Millimetres; x left, y back, z up from the floor; pairs are (x, z).
- Front half of a toy robot's body, from soles (z 60) to neck. Indoor; toy weighs 5.5 N; 100,000 a year.
- Rear shell: meets at y 0; 2.3 × 8 tapping screws at (±45, 222), (±32, 148), (±39, 67).
- Base: screws rise at x ±24, y −8.5.
- Launcher deck: 1.8 thick, top z 203, slides in from behind, held at x ±48. Discs leave at z 205, slot 41 × 6.
- Magazine: upright on x 0, y 0, top z 247.6 inside the neck; Ø35 discs drop in from above.
- Shoulder pegs: Ø19, z 200, faces x ±55; their 14-wide levers stop when level.
- Head: neck Ø52.4, top z 251.6; lug x −7.3 to −2.3, underside z 248.35, radius 28; foam pad 24 wide, z 244.3.
- Chest trim: sphere radius 115, foremost y −44 at z 197.2; screws (±18, 226), (±31, 186.5), (0, 135); Ø3 pegs (±23.5, 145.5), (±37.5, 155.5), (0, 228); 1.2 flanges within radius 38.4.
- Lamps: Ø3 (±7.5, 213), Ø5 (0, 171), Ø3 upright at x 21.9.

Nearly everything here meets along y, so the shell is an ABS injection moulding that opens that way, with 1.8 mm walls and 1° of draft. Neck and shoulder bearings are cut in half by the joint face, which keeps them free of slides. The shoulder holes are 19.4 mm for 19 mm pegs. The two screw holes in the soles lie across the pull and away from that face, and one slide forms both.

Trim screws must not show. Each trim boss therefore sits in a cup sunk into the shell, and its screw comes from inside. The rear shell's screws bite in 4.8 mm bosses.

Two forks take the launcher deck in jaws 2.2 mm high that open backward, so it slides in without screws. Ledges above the shoulder axis stop the peg levers. A recess 1.2 mm deep holds the trim flanges under the chest plate. Most inside corners between walls have a radius of 0.9 mm, some in the legs only 0.75 to 0.8 mm, and most rib and boss roots 0.5 mm.

The model, in CadQuery:

```python
"""Torso front."""

import math
import cadquery as cq

WALL = 1.8  # main shells
THIN = 1.5  # trim, arms and inner cases
DRAFT = 1.0  # degrees on walls
PIN_DRAFT = 0.6  # degrees on bosses and ribs
WALL_R, THIN_R, ROOT_R = WALL / 2, THIN / 2, 0.5  # inside corners between walls, and at the roots of ribs and bosses
PILOT, CLEAR, BOSS_D, WELL_BORE, WELL_D = 1.8, 2.6, 4.8, 5.2, 7.6
PEG_HOLE = 3.1
TORSO_HALF, TORSO_TOP = 55, 244.4
CHEST_R, CHEST_Z = 115, 197.2  # chest and back are parts of spheres
CHEST_DEPTH = {-1: 44, 1: 46}  # front and back
CHEST_LINE = [(0, 139, 115), (TORSO_HALF, 167), (TORSO_HALF, TORSO_TOP)]
CROWN_R, CROWN_Z, YOKE_R = 123, 126.5, 94  # the shoulders' top, and the band that leans back to it
WAIST_DEPTH, WAIST_Z = 25, 140.4
WAIST_LINE = [(39.6, WAIST_Z, 1.5), (39.6, 153, 9), (47.5, 160.5, 4), (53.3, 162.2, 1.5), (53.3, 176, 1.5)]
FIN_Z, FIN = 234.5, [(0, 36), (6, 36), (17, 37.6, 9), (22, 41, 2), (22, 48, 2), (16, 50.4, 9), (5, 51.3), (0, 51.3)]
NECK_R, NECK_STEP, NECK_TOP, LUG_R, LUG_Z = 26.2, 245.2, 251.6, 28, 248.35  # bayonet
LUG_X = (2.3, 7.3)  # off centre, so that the front lug's whole path lies between the helmet's cheeks
PAD_HALF = 12
PAD_Z = 244.3
LEG_FOOT = 60
THIGH = [(97, 12, 45, 24.9), (122, 12, 43, 26), (132, 12, 40.6, 24.6), (147, 12, 34.2, 20.7)]  # z, inner x, outer x, depth
KNEE = [(72, 11, 48.5, 17), (87, 11, 47.5, 27), (96, 11, 46.7, 29), (103, 11, 46, 29), (104, 11.6, 45.4, 27.5)]
SHIN = [(56, 12, 47.3, 14.5), (84, 12, 46.3, 17)]
THIGH_RIBS, STRAP_X, STRAP_PLATES = [106.5, 111, 122, 131.5], (23.5, 30.5), [(102, 115.3), (116.5, 130.5)]
WEB_DEPTH, WEB_STEP = (11, 13), 72  # between the legs, below and above its step
KNOB_Z, KNOB_R = 79, 6.5
SHOULDER_Z, SHOULDER_HOLE = 200, 19.4
TORSO_SCREWS = [(s * x, z, seat, end) for s in (-1, 1) for x, z, seat, end in [(45, 222, -11, -28), (32, 148, -7, -23), (39, 67, 0, -11.5)]]
LEG_SCREWS = [(x, y) for y in (-8.5, 8.5) for x in (-24, 24)]
RECESS_R = 38.4
RECESS = 1.2
PLATE_SCREWS, PLATE_SEAT = [(s * x, z) for s in (-1, 1) for x, z in [(18, 226), (31, 186.5)]], -31.5
SLOT_Z = 205
SLOT_W = 41
MEDAL_Z = 228
BELT_BACK = -28
BELT_LINE = [(10.6, 118.5, 1), (11.5, 124, 1), (17.6, 128.5, 1), (17.6, 141, 1), (16.4, 145, 1), (19.6, 157.5, 1)]
BELT_SCREW = (0, 135)
STOP_LEVER = (21, 7)
PEG_FLANGE = 26
TRACK_Z = 203
TRACK_HALF = 18.3
FORK_X, FORK_Y = 48, 22
BEZEL_LAMPS, BEZEL_LAMP_Y = [(s * 7.5, 213) for s in (-1, 1)], -38
DOME_LAMP = (0, 171)
DOME_LAMP_Y = -34.8
VISOR_LAMP_X = 21.9


def spot(axis, u, v, w):
    return cq.Vector(*{"x": (w, u, v), "y": (u, w, v), "z": (u, v, w)}[axis])


def both(half):
    """A whole outline from its half at u >= 0."""
    return [*half, *[(-p[0], *p[1:]) for p in reversed(half) if p[0]]]


def flip(points, side):
    return [(side * p[0], *p[1:]) for p in points]


def rect(u0, u1, v0, v1, r=0):
    return [(u0, v0, r), (u1, v0, r), (u1, v1, r), (u0, v1, r)]


def winding(points):
    return 1 if sum(a[0] * b[1] - a[1] * b[0] for a, b in zip(points, points[1:] + points[:1])) > 0 else -1


def together(parts):
    """Several parts on one stack."""
    return cq.Workplane().newObject([solid for part in parts for solid in part.solids().vals()])


def outline(plane, points, inset=0.0, on_axis=False):
    """A closed wire through (u, v) or (u, v, corner radius), drawn in by inset; with on_axis, an edge at u = 0 stays."""
    at = [cq.Vector(p[0], p[1], 0) for p in points]
    hand = winding(points)
    bends = []
    for k, b in enumerate(at):
        a, c = at[k - 1], at[(k + 1) % len(at)]
        into, out = (b - a).normalized(), (c - b).normalized()
        bend = math.atan2(into.cross(out).z, into.dot(out))
        first, second = (0 if on_axis and b.x == q.x == 0 else inset * hand for q in (a, c))
        b = b + (out * first - into * second) * (1 / math.sin(bend))
        r = points[k][2] if len(points[k]) > 2 else 0
        r = r and max(r - inset * math.copysign(1, bend * hand), min(r, 0.8))
        reach = r * math.tan(abs(bend) / 2)
        middle = b + (out - into).normalized() * (r * (1 / math.cos(bend / 2) - 1)) if r else None
        bends.append((b - into * reach, middle, b + out * reach))
    path = cq.Workplane(plane).moveTo(bends[0][0].x, bends[0][0].y)
    for (a, middle, b), following in zip(bends, bends[1:] + bends[:1]):
        if middle is not None:
            path = path.threePointArc((middle.x, middle.y), (b.x, b.y))
        path = path.lineTo(following[0].x, following[0].y)
    return path.close()


def eased(points, r):
    """An outline whose outward corners have this radius at least."""
    turns = [winding([p[:2] for p in (points[k - 1], points[k], points[(k + 1) % len(points)])]) for k in range(len(points))]
    return [(*p[:2], max((*p[2:], r))) if turn == winding(points) else p for p, turn in zip(points, turns)]


def pad(axis, points, start, end, inset=0.0, draft=DRAFT, edge=0.0):
    """An outline extruded from start to end, narrowing by draft; edge rounds its far rim."""
    height = abs(end - start)
    if draft < 0:  # raised from its wide end
        start, end, inset = end, start, inset + height * math.tan(math.radians(draft))
    plane = cq.Plane(spot(axis, 0, 0, start), spot(axis, 1, 0, 0), spot(axis, 0, 0, end - start))
    up = plane.yDir.dot(spot(axis, 0, 1, 0))
    points = [(p[0], up * p[1], *p[2:]) for p in points]
    feature = outline("XY", points[::winding(points)], inset).extrude(height, taper=abs(draft))
    if edge > 0:
        feature = feature.faces(">Z").edges().fillet(edge)
    return cq.Workplane(obj=feature.solids().val().moved(plane.location))


def bulge(axis, points, start, end, inset, edge=0.0, draft=DRAFT, proud=0.0):
    """A pad on a main shell, or the room in it, whose corners are all round; proud widens both."""
    if inset == WALL:
        points, edge = eased(points, WALL_R + 0.2 + abs(end - start) * math.tan(math.radians(draft)) + inset - proud), WALL + WALL_R
    return pad(axis, points, start, end - math.copysign(inset, end - start), inset - proud, draft, edge - inset)


def turned(axis, at, profile, inset=0.0):
    """A profile of (radius, place along the axis) revolved about the axis through at."""
    out = spot(axis, 0.28, -0.96, 0)
    plane = cq.Plane(spot(axis, *at, 0), out, out.cross(spot(axis, 0, 0, 1)))
    return outline(plane, profile, inset, True).revolve(360, (0, 0, 0), (0, 1, 0))


def post(axis, at, start, end, d, draft=PIN_DRAFT):
    """A round pin, d across at start, narrowing toward end; a negative draft widens it."""
    return turned(axis, at, [(0, start), (d / 2, start), (d / 2 - abs(end - start) * math.tan(math.radians(draft)), end), (0, end)])


def hole(axis, at, start, end, d):
    return post(axis, at, start, end, d, 0)


def pilot(axis, at, mouth, end):
    """A cored hole in which a screw cuts its own thread."""
    return post(axis, at, mouth, end, PILOT + 0.1)


def boss(axis, at, tip, root):
    return post(axis, at, tip, root, BOSS_D, -PIN_DRAFT)


def half_space(axis, level, way):
    return pad(axis, rect(-400, 400, -400, 400), level, level + way * 400, draft=0)


def ball(centre, r):
    return cq.Workplane("XY", origin=centre).sphere(r)


def corners(shape, hollow=True, least=25, where=lambda edge: True):
    """The edges at which two faces meet in a hollow corner, or else in a ridge, of so many degrees or more."""
    solid, found = shape.solids().val(), []
    for edge in filter(where, solid.Edges()):
        faces = edge.ancestors(solid, "Face").Faces()
        middle = edge.positionAt(0.5)
        first, second = (face.normalAt(middle).normalized() for face in (faces[0], faces[-1]))
        if math.degrees(first.getAngle(second)) > least and solid.isInside(middle + (first - second) * 0.05) == hollow:
            found.append(edge)
    return found


def stand_in(room, fittings):
    """A room less the bosses and ribs that stand in it, with their roots rounded."""
    fittings = together(fittings)
    rest = room.cut(fittings)
    before = room.edges().vals() + fittings.edges().vals()
    new = cq.Compound.makeCompound(rest.edges().vals()).cut(*before).Edges()
    return rest.newObject(new).fillet(ROOT_R)


def roots(shape, level, axis="z", within=0.01):
    """Where walls, ribs and bosses stand on a face that crosses the axis at this level."""
    return corners(shape, where=lambda edge: all(abs(edge.positionAt(t).dot(spot(axis, 0, 0, 1)) - level) < within for t in (0, 0.5, 1)))


def chest_ball(side, proud=0.0):
    return ball((0, side * (CHEST_DEPTH[side] - CHEST_R), CHEST_Z), CHEST_R + proud)


def chest_y(x, proud, z=CHEST_Z):
    """Where a sphere that stands so proud of the chest passes."""
    return CHEST_R - CHEST_DEPTH[-1] - math.sqrt((CHEST_R + proud) ** 2 - x ** 2 - (z - CHEST_Z) ** 2)


def leg_loft(rows, side, hand, inset):
    rounded = rows is KNEE and inset == WALL  # the knee's room has round ends in place of its bevel
    sections, back, last = [], -2 - rows[0][0] / 100 - max(inset, 0), len(rows) - 1 - rounded
    for k, (z, inner, outer, depth) in enumerate(rows[:last + 1]):
        lean = depth * math.tan(math.radians(2 * DRAFT))
        points = [(inner, back), (inner + lean, depth - 0.5, 2.5), ((inner + outer) / 2 - 3, depth + 0.8, 20), (outer - lean, depth - 3, 5), (outer, back)]
        z += inset * (k == 0) - max(inset, 0) * (k >= len(rows) - 2)
        tilt = side * DRAFT * ((k == 0) - (k == last))  # draft on both ends
        section = outline("XY", [(hand * p[0], side * p[1], *p[2:]) for p in points], inset).val()
        sections.append(section.moved(cq.Location(cq.Vector(0, 0, z), cq.Vector(1, 0, 0), tilt)))
    leg = cq.Workplane(obj=cq.Solid.makeLoft(sections, True))
    if rounded:
        ends = [edge for edge in leg.faces("<Z or >Z").edges().vals() if side * edge.positionAt(0.5).y > 0]
        leg = leg.newObject(ends).fillet(THIN_R)
    return leg


def yoke(side, r):
    """A cylinder that leans back over the shoulders."""
    return cq.Workplane(cq.Plane((0, side * 59.8, 106.7), (0, -side * 0.6, -0.8), (0, -side * 0.8, 0.6))).circle(r).extrude(200)


def chest_form(side, inset=0.0):
    crown = cq.Workplane(cq.Plane((0, 0, CROWN_Z), (0, 0, -1), (1, 0, 0))).sphere(CROWN_R - inset)
    chest = (
        pad("y", both(CHEST_LINE), -side, side * 50, inset)
        .intersect(chest_ball(side, -1.2 * inset))
        .intersect(yoke(side, YOKE_R - inset))
        .intersect(crown)
    )
    if not inset:  # the face stands a step proud of the shoulders
        chest = chest.cut(pad("y", rect(-57, 57, 215, 250), side * 15, side * 50).cut(yoke(side, YOKE_R - 2.5)).cut(chest_ball(side, -0.9)))
    if inset == WALL:
        chest = chest.newObject([edge for edge in corners(chest, False) if side * edge.positionAt(0.5).y > 0]).fillet(WALL_R)
    return chest


def waist_form(side, inset=0.0):
    return bulge("y", both(WAIST_LINE), -side * 1.5, side * WAIST_DEPTH, inset)


def torso_form(side, inset=0.0):
    """The room runs on past the parting and the soles."""
    neck = [(0, 232), (NECK_R, 232)] if inset else [(0, 236), (29, 236), (29, NECK_STEP - 0.1), (NECK_R, NECK_STEP + 0.1)]
    corner = inset and inset + WALL_R
    form = chest_form(side, inset).union(waist_form(side, inset))
    form = form.union(turned("z", (0, 0), [*neck, (NECK_R, NECK_TOP - 0.6, corner), (15, NECK_TOP), (0, NECK_TOP)], inset))
    form = form.union(together([pad("y", rect(-18, 18, low, 150, corner), -side * 0.5, side * (depth - inset), edge=inset and WALL_R) for low, depth in zip((50, WEB_STEP + inset), WEB_DEPTH)]))  # web between the legs
    for hand in (-1, 1):
        for rows in (THIGH, KNEE, SHIN):
            form = form.union(leg_loft(rows, side, hand, inset))
        form = form.union(turned("x", (0, FIN_Z), [(p[0], hand * p[1], *p[2:]) for p in FIN], inset))
        if inset:
            knob = [(0, hand * 40), (KNOB_R, hand * 40), (KNOB_R, hand * 54.7, corner), (0, hand * 54.7)]
        else:
            knob = [(0, hand * 40), (KNOB_R, hand * 40), (KNOB_R, hand * 54.6, 2), (1.5, hand * 54.95), (0, hand * 54.95)]
        form = form.union(turned("x", (0, KNOB_Z), knob, inset))
    if not inset:
        ring = turned("z", (0, 0), [(NECK_R, PAD_Z + 0.1), (30, PAD_Z - 0.15), (30, 247), (NECK_R, 247)])
        form = form.cut(ring.intersect(pad("y", rect(-PAD_HALF - 0.3, PAD_HALF + 0.3, 240, 248), side * 20, side * 31, draft=-DRAFT)))  # seat for a neck pad
        form = form.cut(half_space("y", 0, -side))
        form = form.cut(pad("y", rect(-80, 80, 40, LEG_FOOT), -side, side * 40, draft=-PIN_DRAFT))
        creases = roots(form, side * WEB_DEPTH[1], "y") + roots(form, WAIST_Z, within=0.5)
        form = form.newObject([edge for edge in creases if edge.Length() > 2]).fillet(WALL_R)  # where legs, web and waist meet
        form = form.newObject(roots(form, side * WAIST_DEPTH, "y")).fillet(ROOT_R)  # under the chest
    if side < 0:  # pedestal for the belt plate
        form = form.union(bulge("y", both([*BELT_LINE[:-1], (20.4, 161, 1)]), -5, BELT_BACK, inset, proud=0.3))
        if not inset:
            form = form.newObject(roots(form, BELT_BACK, "y")).fillet(ROOT_R)
        form = form.cut(post("y", (0, CHEST_Z), -28, -50, 2 * (RECESS_R + inset), -DRAFT).cut(chest_ball(side, -RECESS - inset)))  # seat for the flanges of bezel and dome
    return form


def thigh_ribs(side, hand):
    ribs = pad("y", flip(rect(*STRAP_X, 102, 141), hand), side * 15, side * 30)
    ribs = ribs.union(together([pad("y", flip(rect(12.6, 50, z - 1.2, z + 1.2), hand), 0, side * 30, draft=PIN_DRAFT) for z in THIGH_RIBS]))
    ribs = ribs.intersect(leg_loft(THIGH, side, hand, -0.8))
    plates = [pad("y", flip(rect(*STRAP_X, *span), hand), side * 15, side * 30).intersect(leg_loft(THIGH, side, hand, -1.3)) for span in STRAP_PLATES]
    return ribs.union(together(plates))


def neck_lug(side):
    return pad("y", flip(rect(*LUG_X, LUG_Z, LUG_Z + 2, 0.2), side), side * 24.8, side * LUG_R).intersect(hole("z", (0, 0), 240, 260, 2 * LUG_R))


def torso_fittings(side):
    """Inside both shells: forks for the launcher deck, and blocks for the screws from the base."""
    forks = [pad("y", rect(x - 0.6, x + 0.6, TRACK_Z - 6, TRACK_Z + 5), side * 16, side * 40, draft=-PIN_DRAFT) for x in (-FORK_X, FORK_X)]
    blocks = [pad("y", rect(x - 2.2, x + 2.2, LEG_FOOT - 6, LEG_FOOT + 8.5), side * 5.8, side * 20, draft=-PIN_DRAFT) for x, y in LEG_SCREWS if y * side > 0]
    return forks + blocks


def arm_stops(side):
    shelf = SHOULDER_Z + STOP_LEVER[1] + 0.1
    return [pad("y", flip(rect(FORK_X - 0.4, 56, shelf, shelf + 2.6), hand), side * (PEG_FLANGE / 2 + 1), side * 40, draft=-PIN_DRAFT) for hand in (-1, 1)]


def leg_pilots(side):
    return [hole("z", at, LEG_FOOT - 5, LEG_FOOT + 7.3, PILOT) for at in LEG_SCREWS if at[1] * side > 0]


def torso_openings(side):
    """Through both shells: shoulder bearings, the magazine's mouth, the visor lamp's seat, the forks' jaws."""
    jaws = [pad("y", rect(x - 2, x + 2, TRACK_Z - WALL - 0.2, TRACK_Z + 0.2), side * 15.5, side * (FORK_Y + 0.1)) for x in (-FORK_X, FORK_X)]
    shoulders = [hole("x", (0, SHOULDER_Z), s * 52, s * 57, SHOULDER_HOLE) for s in (-1, 1)]
    return [*jaws, *shoulders, hole("z", (0, 0), 245, 260, 2 * TRACK_HALF + 0.6), hole("z", (VISOR_LAMP_X, 0), 247, 260, 3.1), *leg_pilots(side)]


def socket(at, seat):
    """A cup sunk in the front shell: it takes a trim's boss, whose screw comes from inside."""
    return post("y", at, seat + WALL, -50, WELL_D, -PIN_DRAFT)


def socket_bore(at, seat):
    return turned("y", at, [(0, seat + WALL + 0.5), (CLEAR / 2, seat + WALL + 0.5), (CLEAR / 2, seat), (WELL_BORE / 2, seat), (WELL_BORE / 2 + 0.2, -50), (0, -50)])


BELT_SEAT = BELT_BACK + 1
TRIM_PEGS = [(23.5, 145.5), (37.5, 155.5)]


def make_torso_front():
    bosses = [boss("y", (x, z), seat, -50) for x, z, seat, end in TORSO_SCREWS]
    sockets = [socket(at, PLATE_SEAT) for at in PLATE_SCREWS] + [socket(BELT_SCREW, BELT_SEAT)]
    holders = [post("y", at, BEZEL_LAMP_Y, -50, 5.6, -PIN_DRAFT) for at in BEZEL_LAMPS] + [post("y", DOME_LAMP, DOME_LAMP_Y, -50, 7.8, -PIN_DRAFT)]
    room = stand_in(torso_form(-1, WALL), torso_fittings(-1) + bosses + sockets + holders).cut(together(arm_stops(-1)))
    shell = (
        torso_form(-1)
        .union(together([thigh_ribs(-1, hand) for hand in (-1, 1)] + [neck_lug(-1)]))
        .cut(room)
        .cut(together(torso_openings(-1)))
        .cut(together([pilot("y", (x, z), seat + 0.5, end) for x, z, seat, end in TORSO_SCREWS]))
        .cut(together([socket_bore(at, PLATE_SEAT) for at in PLATE_SCREWS] + [socket_bore(BELT_SCREW, BELT_SEAT)]))
        .cut(pad("y", rect(-SLOT_W / 2 - 0.5, SLOT_W / 2 + 0.5, SLOT_Z - 3.5, SLOT_Z + 3.5, 1), -35, -50, draft=0))  # the discs' way out
        .cut(together([hole("y", at, -30, -50, 3.1) for at in BEZEL_LAMPS] + [hole("y", DOME_LAMP, -30, -50, 5.1)]))
        .cut(together([hole("y", (s * x, z), 3 - WAIST_DEPTH, -WAIST_DEPTH - 0.5, PEG_HOLE) for s in (-1, 1) for x, z in TRIM_PEGS]))
        .cut(together([hole("y", (0, MEDAL_Z), -33, -50, 4.2), pad("y", both([(8, 176.5, 1), (15, 183, 1), (12, 186, 2)]), -33, -50, draft=0)]))  # and a window behind the dome
        .cut(together([post("y", (s * x, z), y - 1.5, y + 0.6, 2.6, 15) for s in (-1, 1) for x, y, z in [(28, -29.4, 100.5), (46.5, chest_y(46.5, 0, 177), 177)]]))  # dimples in knees and chest
    )
    return shell.solids().first()


result = make_torso_front()
```
